Two jobs meet in this part on the side of a 160 kg grinder: it anchors the belt tensioner, and the whole machine is lifted by it. It stands on the outside of a 5 mm wall and is held by one M12 screw from inside, which also passes a 6 mm bracket. Next to the wall hangs a loose lifting plate, 10 mm thick with a 30 mm bore, loaded with 1.6 kN. At 75 mm from the wall begins the tensioner's swivel, with a spigot of 20 mm diameter and 30 mm length that must turn but not come out; it has a groove 15 mm along, 6.3 mm wide and 12.4 mm in diameter at its floor, for the tip of an M6 x 10 cap screw that must not press on it. The spindle pushes with 270 N, 99 mm from the wall. Volume: 400 a year.

Its main faces are round about one axis, so I turn it from free-cutting steel, which suits the deep bore and the threads. The spindle's push makes 270 N x 99 mm = 27 N m at the wall. Over the foot's 14 mm radius that asks about 1.9 kN of the M12 screw, far below its tightening force. The thread is 25 mm deep.

The foot is a 28 mm journal, 11 mm long, on which the lifting plate hangs loose. The 35 mm body beyond it keeps the plate on, and the load acts close to the wall. The outer end is bored 20 mm, 31 mm deep, for the swivel. An M6 cross hole meets the spigot's groove, and a spot face gives its screw a flat seat, with 6.5 mm of thread left below. Blackening is enough indoors.

CAD program (CadQuery, mm):

```python
"""Post."""

import cadquery as cq

PITCH = {4: 0.7, 5: 0.8, 6: 1, 8: 1.25, 10: 1.5, 12: 1.75, 14: 2, 16: 2, 22: 1.5}
CORE = {4: 3.3, 5: 4.2, 6: 5, 8: 6.8, 10: 8.5, 12: 10.2, 14: 12, 16: 14}
DRILL_POINT = 0.3
TAP_ROOM = 3
POST_D = 35
POST_L, POST_JOURNAL = 75, 28
SWIVEL_SPIGOT, SWIVEL_GROOVE, POST_PILOT, POST_SPOT = (20, 30), 15, 18, (11, 16.5)  # spot face: diameter, distance from the axis
EYE_T = 10


def turned(*corners):
    """Revolves corners (r, z) about z."""
    return cq.Workplane("XZ").polyline(corners).close().revolve(360, (0, 0, 0), (0, 1, 0))


def tapped(d, depth):
    """Blind threads; the core hole runs on below them."""
    core, end = CORE[d], depth + TAP_ROOM * PITCH[d]
    return turned((0, 0), (d / 2, 0), (d / 2, depth), (core / 2, depth), (core / 2, end), (0, end + DRILL_POINT * core))


(bore, spigot), (spot, seat), screw = SWIVEL_SPIGOT, POST_SPOT, (0, POST_L - SWIVEL_GROOVE)
r = POST_D / 2
floor, pilot_end = POST_L - spigot - 1, POST_L - spigot - 3

post = turned((0, 0), (POST_JOURNAL / 2, 0), (POST_JOURNAL / 2, EYE_T + 1), (r, EYE_T + 1),
              (r, POST_L - 0.5), (r - 0.5, POST_L), (0, POST_L))
socket = turned((0, POST_L), (bore / 2 + 0.6, POST_L), (bore / 2, POST_L - 0.6), (bore / 2, floor),
                (POST_PILOT / 2, floor), (POST_PILOT / 2, pilot_end), (0, pilot_end - DRILL_POINT * POST_PILOT))
screw_hole = cq.Workplane("YZ").center(*screw).circle(6 / 2).extrude(r)
spot_face = cq.Workplane("YZ").workplane(offset=seat).center(*screw).circle(spot / 2).extrude(r)

result = post.cut(tapped(12, 25)).cut(socket).cut(screw_hole).cut(spot_face)
```
